A welding robot stands on a square steel column. This plate is the column's foot and carries everything into the floor. All positions are from the plate's centre.

- Column: 260 mm square tube, 8 mm wall, welded on centrally.
- Four gussets, welded at the middle of the column's sides, reach out to 280 mm from the centre.
- Floor anchors: four M20 on a 520 mm square.
- Overturning moment when the arm runs into an end stop: 6,000 N m, in any direction.
- Water that gets into the column must be able to leave.
- Floor space: 700 x 700 mm.
- The cut edges are to be broken by a cutter, with nothing clamped over them.
- Indoors, with spatter and dust.
- 400 a year.

The plate has to spread the column's moment to four anchors without rocking. Laser-cut S235 welds readily to the column and needs no tooling.

A 600 mm square leaves 40 mm from anchor centre to edge and takes the gussets' full length. The anchor holes are 22 mm, which gives M20 studs 2 mm of play.

In the worst direction one anchor pulls 6,000 / 0.735 = 8.2 kN, about 190 mm from the column's corner. Across the 494 mm wide section there, less the drain groove, 19.05 mm of plate sees about 53 MPa. The thickness is thus there for stiffness and flatness after welding.

A 40 mm hole in the middle drains the column. By itself it would end on the floor, which shuts it, so a groove in the underside, 10 mm wide and 5 mm deep, leads from this hole to the middle of one side; it is milled while the plate is screwed down for its chamfers, and must stay free of grout. Four 6.6 mm holes on a 280 mm circle screw the plate down while its edges are chamfered. They lie inside the column, so they are hidden afterwards. The corners are rounded to 20 mm.

CAD program (build123d, mm):

```python
"""Floor plate."""

import math
from collections import namedtuple
from build123d import *

Facing = namedtuple("Facing", "name axis box start end")
Pocket = namedtuple("Pocket", "name axis box r start end")
Slot = namedtuple("Slot", "name axis spots d start end")  # from one spot to the other
Bore = namedtuple("Bore", "name axis spots d start end cored lead play bevel", defaults=(0, None, 0, None))
Drill = namedtuple("Drill", "name axis spots d start end")
Ream = namedtuple("Ream", "name axis spots d start end")
Sink = namedtuple("Sink", "name axis spots d start end")
Tap = namedtuple("Tap", "name axis spots d start end through pitch", defaults=(False, None))


def polar(r, angle, centre=(0, 0)):
    return centre[0] + r * math.cos(math.radians(angle)), centre[1] + r * math.sin(math.radians(angle))


def ring(circle, count, first=0, centre=(0, 0)):
    return [polar(circle / 2, first + 360 * k / count, centre) for k in range(count)]


def corners(u0, u1, v0, v1, r):
    """A rounded rectangle, as the circles that an outline runs round."""
    return [(u0 + r, v0 + r, r), (u1 - r, v0 + r, r), (u1 - r, v1 - r, r), (u0 + r, v1 - r, r)]


CENTRE = [(0, 0)]
LEAD = 0.5
PITCH = {3: 0.5, 4: 0.7, 5: 0.8, 6: 1, 8: 1.25, 10: 1.5, 12: 1.75, 16: 2}
CLEAR = {3: 3.4, 4: 4.5, 5: 5.5, 6: 6.6, 8: 9, 10: 11, 16: 17.5}
FLOOR_W, FLOOR_T, ANCHOR_SQUARE = 600, 19.05, 520
TOP_T = 15.88
VENT_D = 40  # drains base and column
FOOT_HOLE = 22
TOOLING_D = CLEAR[6]  # hold-down holes, by which the plate is screwed down while its edges are broken
FLOOR_HOLD, TOP_HOLD = [Drill("hold-down holes", "z", ring(280, 4, 45), TOOLING_D, t, 0) for t in (FLOOR_T, TOP_T)]
# in the underside, from the middle hole out past one side, as the floor shuts the hole
DRAIN_GROOVE = Slot("drain groove", "z", [(0, 0), (FLOOR_W / 2 + 10, 0)], 10, 0, 5)
SUB = Mode.SUBTRACT


def point(axis, spot, level):
    u, v = spot[:2]
    return Vector({"x": (level, u, v), "y": (u, level, v), "z": (u, v, level)}[axis])


def plane(axis, level):
    """The sketch plane across an axis, whose coordinates are those of a spot."""
    return {"x": Plane.YZ.offset(level), "y": Plane.XZ.offset(-level), "z": Plane.XY.offset(level)}[axis]


def at(axis, spot, level, way=1, turn=0):
    """A place whose z points along the axis (way 1) or against it, with its x at the angle turn among the spots."""
    return Plane(point(axis, spot, level), point(axis, polar(1, turn), 0), point(axis, (0, 0), way)).location


def sign(value):
    return 1 if value > 0 else -1


def tangents(circles, inset=0):
    """For a line drawn anticlockwise round circles (u, v, r; r negative in a hollow): where it meets, passes and leaves each."""
    circles = [(u, v, r - inset if r else 0) for u, v, r in circles]
    ways = [math.degrees(math.atan2(b[1] - a[1], b[0] - a[0]) - math.asin((b[2] - a[2]) / math.dist(a[:2], b[:2]))) - 90
            for a, b in zip(circles, circles[1:] + circles[:1])]
    out = []
    for c, first, last in zip(circles, ways[-1:] + ways, ways):
        sweep = (last - first) % 360 if c[2] >= 0 else -((first - last) % 360)
        out.append([polar(c[2], first + sweep * k / 2, c) for k in range(3)])
    return out


def outline(circles, inset=0):
    arcs, edges = tangents(circles, inset), []
    for arc, after in zip(arcs, arcs[1:] + arcs[:1]):
        if math.dist(arc[0], arc[2]) > 1e-6:
            edges.append(Edge.make_three_point_arc(*arc))
        edges.append(Edge.make_line(arc[2], after[0]))
    return Face(Wire(edges))


def prism(axis, shape, start, end, draft=0, edge=0, inset=0):
    """An outline (or the circles of one) drawn along an axis; it narrows toward its end, whose edge is rounded."""
    face, height = shape if isinstance(shape, Face) else outline(shape, inset), abs(end - start)
    solid = Solid.extrude_taper(face, (0, 0, height), draft) if draft else Solid.extrude(face, (0, 0, height))
    if edge:
        solid = solid.fillet(edge, solid.faces().sort_by(Axis.Z)[-1].edges())
    if (end > start) == (axis == "y"):
        solid = solid.mirror(Plane.XY)
    return solid.moved(plane(axis, start).location)


def polygon(points):
    return Face(Wire.make_polygon(points))


def turned(profile, axis="z", spot=(0, 0)):
    """A closed profile of (diameter, level) revolved about an axis through a spot."""
    return Solid.revolve(polygon([(d / 2, 0, z) for d, z in profile]), 360, Axis.Z).moved(at(axis, spot, 0))


def tap_drill(cut):
    return round(cut.d - (cut.pitch or PITCH[cut.d]) + 0.01, 1)


def ream_drill(cut):
    return round(cut.d - (0.2 if cut.d < 13 else 0.5), 1)


def drilled_past(cut):
    """How far the drill's full diameter goes past a blind thread or dowel seat."""
    return 1 if isinstance(cut, Ream) else 2.5 * (cut.pitch or PITCH[cut.d])


def cutters(cut):
    """The solids that a cut takes away."""
    way, depth = sign(cut.start - cut.end), abs(cut.start - cut.end)
    if isinstance(cut, Facing):
        u0, u1, v0, v1 = cut.box
        return [prism(cut.axis, polygon([(u0, v0), (u1, v0), (u1, v1), (u0, v1)]), cut.start + way, cut.end)]
    if isinstance(cut, Pocket):
        return [prism(cut.axis, corners(*cut.box, cut.r), cut.start + way * LEAD, cut.end)]
    if isinstance(cut, Slot):
        return [prism(cut.axis, [(*spot, cut.d / 2) for spot in cut.spots], cut.start + way * LEAD, cut.end)]
    side = [(cut.d, LEAD), (cut.d, -depth), (0, -depth)]
    if isinstance(cut, Bore) and cut.lead is not None:
        mouth, d, bevel = (cut.lead - cut.start) * way, cut.d + cut.play, cut.bevel or LEAD
        side = [(d + 2 * bevel, LEAD), (d + 2 * bevel, mouth), (d, mouth - bevel), (d, -depth), (0, -depth)]
    elif isinstance(cut, Sink):
        side = [(cut.d, 0), (cut.d - 2 * depth, -depth), (0, -depth)]
    elif isinstance(cut, Ream) or isinstance(cut, Tap) and not cut.through:
        core, floor = tap_drill(cut) if isinstance(cut, Tap) else ream_drill(cut), -depth - drilled_past(cut)
        side = [*side[:2], (core, -depth), (core, floor), (0, floor - 0.18 * core)]
    tool = turned([(0, side[0][1]), *side])
    return [tool.moved(at(cut.axis, spot, cut.start, way, 23)) for spot in cut.spots]


def machine(cuts):
    """Takes the cuts out of the part that is being built."""
    add([tool for cut in cuts for tool in cutters(cut)], mode=SUB)


def pierced(shape, *sets):
    """A flat outline less sets of (spots, diameter)."""
    return Face(shape.outer_wire(), [Wire.make_circle(d / 2, Plane((*spot, 0))) for spots, d in sets for spot in spots])


def square(w, h, r):
    return outline(corners(-w / 2, w / 2, -h / 2, h / 2, r))


def floor_plate_flat():
    return pierced(square(FLOOR_W, FLOOR_W, 20), (ring(ANCHOR_SQUARE * math.sqrt(2), 4, 45), FOOT_HOLE), (CENTRE, VENT_D))


with BuildPart() as part:
    extrude(floor_plate_flat(), FLOOR_T, dir=(0, 0, 1))
    machine([FLOOR_HOLD, DRAIN_GROOVE])

result = part.part
```
